If the power fails, a firefighter must still be able to raise or lower a robot's water cannon by hand. The tilt gear's worm ends in a bare shaft for this, and needs something to grip.

- The shaft points up from a housing's face, which is the datum. It is 12 mm thick and ends 28 mm above that face.
- It has a flat, 5 mm from its axis, between 14 and 22 mm above the face.
- It turns whenever the motor runs, so nothing may rub on the housing.
- Hand torque: 2 N m, by a gloved and wet hand. The full range of 85° takes about 12 turns.
- From 10 mm above the face, other parts leave a clear space of 60 mm diameter round the shaft's axis. From 22 mm above the face it is 120 mm.
- Spray, soot and sun. 100 a year.

Twelve turns with a wet glove call for a head that fingers can hook into. The head is 45 mm across, so 2 N m takes 2/0.0225 = 89 N at the rim. That is too much to trust to friction, so six flutes are milled into it, each cut with an 8 mm radius. It stays inside the clear 60 mm. Its underside is 28 mm above the housing, where the clear space is 120 mm wide, so gloved fingers have (120 - 45)/2 = 37.5 mm all round it.

It is turned from aluminium 6061 bar and anodised, which resists water and sun.

Below the 11 mm high head an 18 mm neck of 25 mm diameter lifts the grip clear of the housing, so there is room for fingertips underneath. The bore is 12.1 mm wide and 20 deep, closed on top to keep water off the shaft's end.

An M5 set screw crosses the neck 8 mm above its lower face. When it stands on the middle of the shaft's flat, 18 mm above the housing, the knob hangs 10 mm clear of it. The flat carries the torque, not the screw's friction.

The part in CadQuery (millimetres):

```python
"""Knob. z = 0 is the neck's lower face, 10 mm above the housing's face, and z points up.

KNOB_Z and KNOB_SCREW_Z are the places of that lower face and of the screw along the worm, whose z points down; the housing's face is at -46 there.
"""

import cadquery as cq

KNOB_Z, KNOB_SCREW_Z = -56, -64
FLUTE_D = 16

head = (
    cq.Workplane("XY", origin=(0, 0, 18))
    .circle(45 / 2)
    .extrude(11)
    .edges("%CIRCLE")
    .chamfer(1)
)
bore = cq.Workplane("XY").circle(12.1 / 2).extrude(20)
flutes = (
    cq.Workplane("XY", origin=(0, 0, 18))
    .polarArray(52 / 2, 30, 360, 6)
    .circle(FLUTE_D / 2)
    .extrude(11)
)
screw = (
    cq.Workplane("YZ", origin=(25 / 2, 0, KNOB_Z - KNOB_SCREW_Z))
    .circle(5 / 2)
    .extrude(-9)
)

knob = (
    cq.Workplane("XY")
    .circle(25 / 2)
    .extrude(18)
    .union(head)
    .cut(bore)
    .faces("<Z")
    .edges()
    .chamfer(1)
    .cut(flutes)
    .cut(screw)
)

result = knob
```
